Four upright rails carry three shelves in a -80 °C chamber: two on the back wall, one on each side. All are the same part, 6,000 a year.

- Datums: chamber floor, rail centreline, wall face.
- Staff reset shelves without tools, in steps of 30 mm or less.
- Clips hook in. Their ledge is 22 mm wide and 2 mm thick, and a tongue swings in and rises 10 mm behind the rail's face. Their heel presses on the face 15 to 17 mm below the ledge's underside.
- One step puts that underside at 657.5 mm, so that racks clear a crossbar.
- M5 screws at 65 and 1,222 mm, with heads 9.5 mm wide and 2.75 mm high.
- Load: 147 N per clip, three clips.
- Room: shelf edges pass 13 mm from the wall, and stand from 2 to 29.5 mm above the ledge's underside. A shelf is lifted 4.5 mm to slide in over its front clips. On the back wall, 36 mm port plugs sit on the centreline at 1,269 mm, and 36 mm to one side at 47 mm.
- Washed with water and 70% ethanol.

I make the rail as a channel in 1.2 mm 304, laser-cut and folded, 34 mm wide. Its legs stand on the wall and hold the slotted face 10 mm off it, which gives a clip's tongue room to swing in. The front then lies 11.2 mm from the wall, 1.8 mm clear of the shelves, though the screw heads on it are not clear. Spacers on the screws keep the face from being pulled in.

The slots are 23 × 5 mm: 0.5 mm of play on each side of a clip, and height to tilt its tongue in. Their pitch is 24 mm. That meets the 30 mm limit and leaves 2 mm of solid face between a clip's heel and the next slot.

The row of slots stops short of both screws. At the lower screw, one more slot would let a clip press its heel on the screw's head, and a second would cut into the screw's hole. At the top, a clip in the second slot past the row would meet the upper screw's spacer with its tongue.

Two more places are ruled out because the screw heads reach 13.95 mm from the wall, 0.95 mm past the shelves' edges. With a slot below the lower screw, a shelf would have its rim at 63 mm, and the lower heads begin at 60.25 mm. In the first slot past the top of the row, a shelf lifted to go in would reach 1,219.5 mm and strike the upper heads, which begin at 1,217.25 mm. Ledges therefore sit from 105.5 to 1,161.5 mm, all in 24 mm steps.

The rail runs from 5 to 1,244 mm above the floor, ending 7 mm below the upper port plug. Its width passes the lower plug by 1 mm, so one part fits all four places.

The model, in FreeCAD:

```python
"""Shelf rail. z = 0 lies 650 mm above the chamber floor, y = 0 is the wall's face, and x = 0 the rail's centreline."""

import FreeCAD as App
import Part
from FreeCAD import Vector

BACK = Vector(0, 1, 0)
SHELF_PITCH = 24
SHELF_T = 1.5
SHELVES = [11 + 14 * SHELF_PITCH * k for k in (-1, 0, 1)]  # loaded, the middle one still lies above the crossbar
RAIL_W = 34
RAIL_T = 1.2
RAIL_GAP = 10
RAIL_Z = (-645, 594)
RAIL_SCREWS = (-585, 572)
CLIP_W = 22
CLIP_T = 2
SLOT_H = 5


def rounded_bar(width, depth, radius):
    """Bar in front of y = 0, as long as the rail, with its two front edges rounded."""
    length = RAIL_Z[1] - RAIL_Z[0]
    bar = Part.makeBox(width, depth, length, Vector(-width / 2, -depth, RAIL_Z[0]))
    front = [e for e in bar.Edges
             if abs(e.Length - length) < 0.01 and abs(e.CenterOfMass.y + depth) < 0.01]
    return bar.makeFillet(radius, front)


# Sheet bent at a radius of one thickness
y = -RAIL_GAP - RAIL_T
rail = rounded_bar(RAIL_W, RAIL_GAP + RAIL_T, 2 * RAIL_T)
rail = rail.cut(rounded_bar(RAIL_W - 2 * RAIL_T, RAIL_GAP, RAIL_T))

first = SHELVES[1] - SHELF_T - CLIP_T + SLOT_H / 2
slot_w = CLIP_W + 1
slots = [
    Part.makeBox(slot_w, 4 * RAIL_T, SLOT_H,
                 Vector(-slot_w / 2, y - 2 * RAIL_T, first + k * SHELF_PITCH - SLOT_H / 2))
    for k in range(-23, 22)  # further out, clips or shelves would meet the screws
]
holes = [Part.makeCylinder(5.5 / 2, 6, Vector(0, y, z), BACK) for z in RAIL_SCREWS]
rail = rail.cut(slots + holes)

result = rail
Part.show(result)
```
